- Needed: the right-hand and rear walls of a syringe pump's enclosure, 127 mm high. In mm: x right of the centreline, y behind the front mounting face, z above the underside.
- Contents reach x 21.1 and y 113.8. Outside limit: x 25.
- Front plate: its side fills y 0–5.5, and 0–15.5 between z 12.6 and 75; all four corners of this step are rounded to 4.8. Countersunk M2.5 screws enter its cheek, x 21.3, at y/z 9/4 and 9.5/121.
- Left half: its rear flange ends at x −10, outer face y 113.8; M2.5 screws at x −14, z 7 and 116, the lower one on into the pump's base.
- D-sub plug at x 11.25, z 84, upright: shell 8.8 x 26.4, jack posts 33.3 apart. Plugging in takes about 30 N.
- Two warm motors need air at their sides: y 38–79.5, z 85–127; y 62–104, z 14–61.
- Sensor screws, heads 5.6, at y 54, z 25 and 56 are adjusted with the cover on.
- The lead screw, upright at x 0, y 33, is greased with the cover on, through the side at y 27.5, z 68.6.
- 1,500 a year.

Side and rear wall come from one 1.2 mm steel blank, laser-cut, bent once and painted black. A third wall would make a U 45 mm wide and over 100 mm deep, which closes round the brake's punch. The rear wall therefore laps the left half's flange by about 10 mm, and two screws join them there.

The side wall's inner face stands at 21.3 mm, 0.2 mm clear of the contents. Its front edge follows the step of the front plate with a 0.2 mm gap.

The front screws sit in countersinks 0.9 mm deep, so their heads end flush; the rest of each head sinks into the plate. For the motors there is a notch 34.8 mm wide, open at the top, and a window of 36 x 37.4 mm. Two 8 mm holes pass a screwdriver to the sensor screws. The plug's opening is 11.4 x 27.4 mm, which clears its shell.

CAD program (FreeCAD, mm):

```python
"""Cover."""

import math

import FreeCAD as App
import Part
from FreeCAD import Vector

CLEAR = {2: 2.2, 2.5: 2.7, 3: 3.2}
CSK = 5.5
CSK_HOLE = 3.7
WIDTH, DEPTH, HEIGHT = 45, 115, 127
SHEET = 1.2
INSIDE = WIDTH / 2 - SHEET
PLATE = 5.5
CHEEK, CHEEK_Z, SEAM_R, SEAM_GAP = 15.5, (12.6, 75), 4.8, 0.2
SIDE_HOLES_Z = (7.5, 119.5)
COVER_SCREWS = [(9, 4), (9.5, 121)]  # y, z
BEND_R = 1
NOTCH_Y, NOTCH_Z, WINDOW_R, NOTCH_CHAMFER = (36.7, 71.5), 89.4, 4, 2
WINDOW_Y, WINDOW_Z = (64, 100), (24, 61.4)
KEY_HOLE, KEY_HOLE_Y = 3.6, 18
GREASE_HOLE, GREASE_AT = (5.6, 4.4, 1.8), (27.5, 68.6)
ACCESS_HOLE, PEG_SLOT = 8, (5.2, 3.3)
LAP_END = -10  # the U is too deep for the brake, so its halves lap at the rear
LAP_SCREWS = [(-14, 7), (-14, 116)]  # x, z; the lower one goes into the base
POST_Y = 54
BRACKET_SCREWS_Z = (25, 56)
PEGS_Z = (33.8, 44.7)
BOARD_GAP = 35
BOARD_Z = 63
PLUG_V = 21
PLUG_PITCH = 33.3
PLUG_BODY = (39.2, 12.5, 10)
PLUG_CUTOUT = (11.4, 27.4, 2)
PLUG_X, PLUG_Z = (BOARD_GAP - PLUG_BODY[1]) / 2, BOARD_Z + PLUG_V


def sheet(edges):
    """A piece of sheet metal, lying on XY, with these edges in order."""
    return Part.Face(Part.Wire(edges)).extrude(Vector(0, 0, SHEET))


def outline(*corners):
    """A sheet through corners (x, y), or (x, y, radius) where they are round."""
    points = [Vector(c[0], c[1], 0) for c in corners]
    pieces = []
    for i, c in enumerate(corners):
        p = points[i]
        if len(c) == 3:
            a = (points[i - 1] - p).normalize()
            b = (points[(i + 1) % len(points)] - p).normalize()
            half = a.getAngle(b) / 2
            length = c[2] / math.tan(half)
            middle = p + (a + b).normalize() * (c[2] / math.sin(half) - c[2])
            pieces.append((p + a * length, middle, p + b * length))
        else:
            pieces.append((p,))
    edges = []
    for i, piece in enumerate(pieces):
        edges.append(Part.LineSegment(pieces[i - 1][-1], piece[0]).toShape())
        if len(piece) == 3:
            edges.append(Part.Arc(*piece).toShape())
    return sheet(edges)


def rectangle(xs, ys, radius=None):
    corners = [(xs[0], ys[0]), (xs[1], ys[0]), (xs[1], ys[1]), (xs[0], ys[1])]
    return outline(*[(*c, radius) if radius else c for c in corners])


def rounded(x, y, width, height, radius):
    """A rounded rectangle centred on x, y."""
    return rectangle((x - width / 2, x + width / 2), (y - height / 2, y + height / 2), radius)


def hole(x, y, diameter):
    return Part.makeCylinder(diameter / 2, SHEET, Vector(x, y, 0))


def slot(x, y, length, width):
    """A slot along x, centred on x, y."""
    r, end = width / 2, length / 2
    c = end - r
    a, b = Vector(x - c, y - r, 0), Vector(x + c, y - r, 0)
    d, e = Vector(x + c, y + r, 0), Vector(x - c, y + r, 0)
    return sheet([
        Part.LineSegment(a, b).toShape(),
        Part.Arc(b, Vector(x + end, y, 0), d).toShape(),
        Part.LineSegment(d, e).toShape(),
        Part.Arc(e, Vector(x - end, y, 0), a).toShape(),
    ])


def seam(gap=0):
    """The line between front plate and cover, in y and z, from the floor up."""
    low, high = CHEEK_Z[0] - gap, CHEEK_Z[1] + gap
    return [(PLATE + gap, low, SEAM_R - gap), (CHEEK + gap, low, SEAM_R + gap), (CHEEK + gap, high, SEAM_R + gap), (PLATE + gap, high, SEAM_R - gap)]


def cover_corner(right):
    """The centre of a half's bend."""
    return (INSIDE - BEND_R, DEPTH - SHEET - BEND_R) if right else (BEND_R - INSIDE, DEPTH - 2 * SHEET - BEND_R)


def cover_side(right):
    """One side wall in y and z, up to the bend."""
    front, back, c = PLATE + SEAM_GAP, cover_corner(right)[1], NOTCH_CHAMFER
    y0, y1 = NOTCH_Y
    side = outline((front, 0), (back, 0), (back, HEIGHT), (y1 + c, HEIGHT), (y1, HEIGHT - c), (y1, NOTCH_Z, WINDOW_R),
                   (y0, NOTCH_Z, WINDOW_R), (y0, HEIGHT - c), (y0 - c, HEIGHT), (front, HEIGHT), *seam(SEAM_GAP)[::-1])
    holes = [rectangle(WINDOW_Y, WINDOW_Z, WINDOW_R)]
    holes += [hole(KEY_HOLE_Y, z, KEY_HOLE) for z in SIDE_HOLES_Z]
    holes += [hole(y, z, CSK_HOLE) for y, z in COVER_SCREWS]
    holes.append(rounded(*GREASE_AT, *GREASE_HOLE))
    if right:
        holes += [hole(POST_Y, z, ACCESS_HOLE) for z in BRACKET_SCREWS_Z]
        holes += [slot(POST_Y, z, *PEG_SLOT) for z in PEGS_Z]
    return side.cut(holes)


def cover_back(right):
    """A half's rear wall in x and z, up to the bend."""
    back = rectangle((-INSIDE, INSIDE - BEND_R) if right else (BEND_R - INSIDE, LAP_END), (0, HEIGHT))
    holes = [hole(x, z, CLEAR[2.5]) for x, z in LAP_SCREWS]
    if right:
        holes.append(rounded(PLUG_X, PLUG_Z, *PLUG_CUTOUT))
        holes += [hole(PLUG_X, PLUG_Z + v, CLEAR[3]) for v in (-PLUG_PITCH / 2, PLUG_PITCH / 2)]
    return back.cut(holes)


right = True

s, (x, y) = 1 if right else -1, cover_corner(right)

side = cover_side(right)
side.Placement = App.Placement(Vector(INSIDE if right else -WIDTH / 2, 0, 0), App.Rotation(Vector(1, 1, 1), 120))

back = cover_back(right)
back.Placement = App.Placement(Vector(0, y + BEND_R + SHEET, 0), App.Rotation(Vector(1, 0, 0), 90))

# the bend
centre, up = Vector(x, y, 0), Vector(0, 0, 1)
bend = Part.makeCylinder(BEND_R + SHEET, HEIGHT, centre, up, 90)
bend = bend.cut(Part.makeCylinder(BEND_R, HEIGHT, centre, up))
if not right:
    bend = bend.rotated(centre, up, 90)

cover = side.fuse([back, bend]).removeSplitter()
countersinks = [
    Part.makeCone(CSK / 2, CSK_HOLE / 2, (CSK - CSK_HOLE) / 2, Vector(s * WIDTH / 2, y, z), Vector(-s, 0, 0))
    for y, z in COVER_SCREWS
]
cover = cover.cut(countersinks)

result = cover
Part.show(result)
```
